Each tooth of a small motor's stator carries a coil of 98 turns, and this piece holds and insulates it. Datum: motor axis and mid-length of the stack.

The tooth is 6.4 wide and 40 long, running from 23 to 38 mm radius; a 0.25 mm liner covers the slot's floor. Teeth stand 30 degrees apart, and the wound piece must slide on from the 46 mm bore, the last one between two already fitted. Wire is 0.566 mm over its enamel. Two 1 x 7 mm pins stand at 35.2 radius, 3 mm either side of the tooth's middle, and go through a board whose near face is 30.6 mm from mid-stack.

Expect 320 V and up to about 142 °C, then potting in resin. 72,000 a year.

142 °C for long periods rules out the cheaper PBT, so it is PPS-GF40, injection moulded. The mould opens along the tooth, two jaws form the winding room, and a slide makes the pin holes.

The window is 6.5 by 41 mm, which gives 0.1 mm on width and 1 mm on stack length. It widens slightly outward for draft. Walls are 0.8 mm at least. Between the flanges there is 12.75 mm, room for 22 wires side by side.

The flanges differ. The outer one is 13.8 wide. The inner one is only 10.7, so the last bobbin's outer flange passes between its fitted neighbours with about 0.17 mm a side. A post at one end holds the two pins, glued into 1.1 mm holes 2.5 deep, and a 1.5 mm stand-off on it sets the board's height.

CAD program (FreeCAD, mm):

```python
"""Bobbin. On the tooth that points along x; z = 0 is the middle of the stack."""

import FreeCAD as App
import Part
from FreeCAD import Vector

STACK_L = 40
TOOTH_W = 6.4
SLOT_R = 38
PAPER_T = 0.25
BOBBIN_R, BOBBIN_END, BOBBIN_WALL, BOBBIN_PLAY, STACK_PLAY = 23.4, SLOT_R - PAPER_T, 0.8, 0.1, 1
BOBBIN_DRAFT = 0.12  # each side of the window
TUBE_W, TUBE_L = (size + 2 * (BOBBIN_WALL + BOBBIN_DRAFT) for size in (TOOTH_W + BOBBIN_PLAY, STACK_L + STACK_PLAY))
INNER_FLANGE_W, OUTER_FLANGE_W = 10.7, 13.8  # the last bobbin's outer flange passes between its neighbours' inner ones
COIL_T = 2.7
COIL_L = TUBE_L + 2 * COIL_T
POST_Z, POST_H, POST_W, POST_T, STANDOFF = COIL_L / 2 + 1.5, 3.5, 9, 4.6, 1.5
PIN_R = 35.2
PIN_SPAN = 6
PIN_D = 1
PIN_DEEP = 2.5


def rounded_plate(x, thickness, width, length, radius):
    """A plate from x outwards, with its four edges along x rounded."""
    plate = Part.makeBox(thickness, width, length, Vector(x, -width / 2, -length / 2))
    edges = [e for e in plate.Edges if abs(e.CenterOfMass.x - x - thickness / 2) < 1e-4]
    return plate.makeFillet(radius, edges)


def end_box(thickness, width, height, z):
    """A box that ends flush with the bobbin's outer end and stands on z."""
    return Part.makeBox(thickness, width, height, Vector(BOBBIN_END - thickness, -width / 2, z))


def rectangle(x, width, length):
    """A rectangular wire across the x axis."""
    y, z = width / 2, length / 2
    return Part.makePolygon([Vector(x, -y, -z), Vector(x, y, -z), Vector(x, y, z), Vector(x, -y, z), Vector(x, -y, -z)])


w, l = TOOTH_W + BOBBIN_PLAY, STACK_L + STACK_PLAY
bobbin = rounded_plate(BOBBIN_R, BOBBIN_END - BOBBIN_R, TUBE_W, TUBE_L, 1)
parts = []
for x, width in ((BOBBIN_R, INNER_FLANGE_W), (BOBBIN_END - BOBBIN_WALL, OUTER_FLANGE_W)):
    parts.append(rounded_plate(x, BOBBIN_WALL, width, COIL_L + 1, 1.5))
parts.append(end_box(BOBBIN_WALL, POST_W, POST_Z - COIL_L / 2, COIL_L / 2))
# terminal post, and the stand-off for the board
parts.append(end_box(POST_T, POST_W, POST_H, POST_Z))
parts.append(end_box(POST_T, 2, POST_H + STANDOFF, POST_Z))
bobbin = bobbin.multiFuse(parts).removeSplitter()

sections = []
for x, grow in ((BOBBIN_R, 0), (BOBBIN_END - 0.3, 2 * BOBBIN_DRAFT), (BOBBIN_END, 0.8)):
    sections.append(rectangle(x, w + grow, l + grow))
bobbin = bobbin.cut(Part.makeLoft(sections, True, True))
for side in (-1, 1):
    pin_base = Vector(PIN_R, side * PIN_SPAN / 2, POST_Z + POST_H - PIN_DEEP)
    bobbin = bobbin.cut(Part.makeCylinder((PIN_D + 0.1) / 2, PIN_DEEP, pin_base))

result = bobbin
Part.show(result)
```
